A pool robot that stops on the bottom is fetched with this tool on the end of a telescopic pole. The pole's end is the datum: its bore is 30 mm, and a hole for an 8 mm snap button lies 13 mm in. The button belongs to a bought leaf spring made for a 24 mm bore. The robot's handle is a bar about 30 x 30 mm that must be easy to catch from above through 3 m of water.

Under water the robot weighs little, but some owners will hoist it out full, which is 140 N. Expect chlorine, sun and years in a shed. One goes into every box, 30,000 a year.

Hoisting a full robot sets the section, not fetching it. Glass-filled polypropylene stands chlorine and is stiff enough, so hook and socket can be one moulding. The mould parts in the plane of the bow, and a slide forms the bore.

The socket is 29 mm across and 75 mm long, with a 24 mm bore for the leaf spring. A shoulder 31 mm across overlaps the pole's end by only 0.5 mm all round, so the button, which passes a hole that widens from 8.7 to 8.8 mm through the wall, has to hold the hook in place.

The bow has a 24 mm inner radius, which takes the 30 mm bar even on its corner, and a mouth of about 50 mm to find it. Its section is 14 x 10 mm, hollowed to a 4 mm web between 3 mm flanges. At 140 N with a 31 mm lever a straight bar of this section would see about 15 MPa in bending; the curve of the bow and the direct pull raise that to about 19 MPa at its inner face. Gussets spread that load into the socket's head.

CAD program (CadQuery, mm):

```python
"""Hook. z = 0 is the socket's open end, 75 mm inside the pole, so the pole's end lies at z = 75. The bow is drawn upward; in use it hangs down."""

import math
import cadquery as cq

WALL = 3
DRAFT = 0.6
SIDES = (1, -1)
SOCKET_D, SOCKET_L, HEAD_D, HEAD_TOP, SNAP_Z, SNAP_D = 29, 75, 32, 120, 62, 8
HOOK_W, HOOK_T, HOOK_R, HOOK_AT, HOOK_NECK = 14, 10, 31, (22, 180), 143


def lean(length, angle=DRAFT):
    return length * math.tan(math.radians(angle))


def polar(r, angle, centre=(0, 0)):
    return centre[0] + r * math.cos(math.radians(angle)), centre[1] + r * math.sin(math.radians(angle))


def symmetric(points):
    """A closed outline from its right half."""
    return [*points, *((-x, y) for x, y in reversed(points))]


def hook_outline(width, y=0, inset=0):
    """The hook's outline at depth y: a neck that swings left, the bow, and an open tip. Both ends are drawn in by inset."""
    rise = HOOK_AT[1] - HOOK_NECK
    swing = (HOOK_AT[0] ** 2 + rise**2 - HOOK_R**2) / (2 * (HOOK_R - HOOK_AT[0]))
    turn = math.degrees(math.atan2(rise, HOOK_AT[0] + swing))
    pivot = (-swing, HOOK_NECK)
    half = width / 2
    start = HEAD_TOP + 2 + inset
    outer, inner = HOOK_R + half, HOOK_R - half
    return (
        cq.Workplane("XZ", origin=(0, y, 0))
        .moveTo(-half, start)
        .lineTo(-half, HOOK_NECK)
        .threePointArc(polar(swing - half, turn / 2, pivot), polar(swing - half, turn, pivot))
        .threePointArc(polar(outer, 110, HOOK_AT), polar(outer, 38, HOOK_AT))
        .lineTo(*polar(22 - inset, -52, polar(outer, 38, HOOK_AT)))
        .lineTo(*polar(22 - inset, -52, polar(inner, 38, HOOK_AT)))
        .lineTo(*polar(inner, 38, HOOK_AT))
        .threePointArc(polar(inner, 110, HOOK_AT), polar(inner, 180 + turn, HOOK_AT))
        .threePointArc(polar(swing + half, turn / 2, pivot), (half, HOOK_NECK))
        .lineTo(half, start)
        .close()
    )


def hook_half(side):
    """One half of the hook's bar, from the middle plane out to its narrower face."""
    slope = lean(HOOK_T / 2, 2)
    middle = hook_outline(HOOK_W).val()
    face = hook_outline(HOOK_W - 2 * slope, side * HOOK_T / 2, slope).val()
    return cq.Workplane(obj=cq.Solid.makeLoft([middle, face], True))


def hook_bore():
    return (
        cq.Workplane("XY")
        .circle((SOCKET_D - 5) / 2)
        .extrude(HEAD_TOP - WALL, taper=0.5)
        .faces(">Z")
        .edges()
        .fillet(8)
    )


bow = hook_half(1).union(hook_half(-1))
for side in SIDES:
    bow = bow.cut(hook_outline(HOOK_W - 6, side * (HOOK_T / 2 - WALL)).extrude(-side * WALL))

head = (
    cq.Workplane("XY", origin=(0, 0, SOCKET_L))
    .circle((HEAD_D - 1) / 2)
    .extrude(HEAD_TOP - SOCKET_L, taper=1)
    .faces(">Z")
    .edges()
    .fillet(11)
)
socket = cq.Workplane("XY").circle(SOCKET_D / 2).extrude(SOCKET_L)

gusset = (
    cq.Workplane("XZ")
    .polyline(symmetric([(HEAD_D / 2 - 2, 94), (HEAD_D / 2 + 3, 98), (HEAD_D / 2, 126), (HOOK_W / 2 - 1, 139)]))
    .close()
    .extrude(1.6, both=True)
)
ribs = (
    cq.Workplane("YZ")
    .polyline(symmetric([(HEAD_D / 2 - 4, 94), (HEAD_D / 2 + 1, 98), (HEAD_D / 2 - 2, 124), (HOOK_T / 2 - 1, 139)]))
    .close()
    .extrude(HEAD_D / 2, both=True)
    .intersect(
        cq.Workplane("XZ")
        .pushPoints([(side * 5.5, 110) for side in SIDES])
        .rect(3.4, 80)
        .extrude(25, both=True, taper=DRAFT)
    )
)
snap = cq.Workplane("XZ", origin=(0, 0, SNAP_Z)).circle((SNAP_D + 0.3) / 2).extrude(SOCKET_D, taper=-1)

result = head.union(socket).union(gusset).union(bow).union(ribs).cut(hook_bore()).cut(snap)
```
